A push-pull rod tilts a machine head by a lug under the head's gearbox. This part joins the lug to the gearbox. Take the middle of the four screws as datum, with x sideways and y along the rod.

- Gearbox underside: flat, with four M10 threads, 18 mm deep, at x ±13, y ±50.
- The lug is an upright steel plate, 15 mm thick and 128 mm long at its top edge, between x 29 and 44. It is welded on from below.
- The rod's pin is at x 52, y 70. It loads the lug with 4 kN in service and up to 10 kN, nearly straight down, if the head jams. As the head tilts, the rod swings up past the foot, with its near face at x 46.
- Screw heads are 16 mm across and are reached from below, beside the lug.
- The lug must come off with its foot for service. 60 a year.

The rod pulls outside the screws, so this plate works in bending. It also pulls beyond the two screws at y 50, so their half of the plate carries 12 kN. The critical section runs through the outer screw, 39 mm from the rod: 12 kN × 39 mm = 468 N m. Its 11 mm hole leaves 57 mm of that half of the 136 mm plate, and at 15 mm thickness that gives 219 MPa. With 10 mm it would be 493 MPa, over S355's yield.

The plate is 70 mm wide. One edge is flush with the lug's outer face; the other reaches 26 mm past the screws' middle, to bear against the gearbox when the rod pries. That edge is 78 mm from the rod and 39 mm from the outer screw, which can therefore see 12 kN × 78 / 39 = 24 kN. On an M10's 58 mm² that is 414 MPa; class 8.8 yields at 640 MPa, so the screws must be of that class at least. The screw heads stay 8 mm clear of the lug for its weld. In length it stands 4 mm past the lug at each end, for the same reason.

The flush edge leaves no room for a fillet on the lug's outer face, which is the side that the rod pulls open. A fillet on the inner face alone, with a 5 mm throat and 128 mm long, would have to bear 10 kN × 23 mm = 230 N m: 431 MPa, over S355's yield. The plate therefore has an 8 mm bevel at 45° along its lower outer edge, for a second weld that is ground flush to let the rod pass. The middle of this weld is 11 mm from the lug's inner face, so it bears 230 N m / 11 mm = 21 kN. Spread over 8 × 128 mm that is 20 MPa. As the rod pulls at y 70, the weld's near end sees 1 + 6 × 70 / 128 = 4.3 times as much, about 87 MPa.

It is laser-cut S355, which welds to the lug without preheating. The bevel is milled after cutting.

The model, in CadQuery:

```python
"""Lug foot. The origin is the middle of the plate's underside, where the lug is welded on; the screws' middle, the brief's datum, is at x -9."""

import cadquery as cq

LUG_FOOT, LUG_FOOT_HOLES = (70, 136, 15), (26, 100)
BEVEL = 8  # at 45 degrees, for the weld on the lug's outer face, which is ground flush
CLEAR = {3: 3.4, 4: 4.5, 5: 5.5, 6: 6.6, 8: 9, 10: 11, 12: 13.5, 16: 17.5}

edge = LUG_FOOT[0] / 2
bevel = (
    cq.Workplane("XZ")
    .polyline([(edge - BEVEL, 0), (edge, 0), (edge, BEVEL)])
    .close()
    .extrude(LUG_FOOT[1], both=True)
)

result = (
    cq.Workplane("XY")
    .box(*LUG_FOOT, centered=(True, True, False))
    .edges("|Z")
    .fillet(3)
    .cut(bevel)
    .faces(">Z")
    .workplane(origin=(-9, 0, LUG_FOOT[2]))
    .rarray(*LUG_FOOT_HOLES, 2, 2)
    .hole(CLEAR[10])
)
```
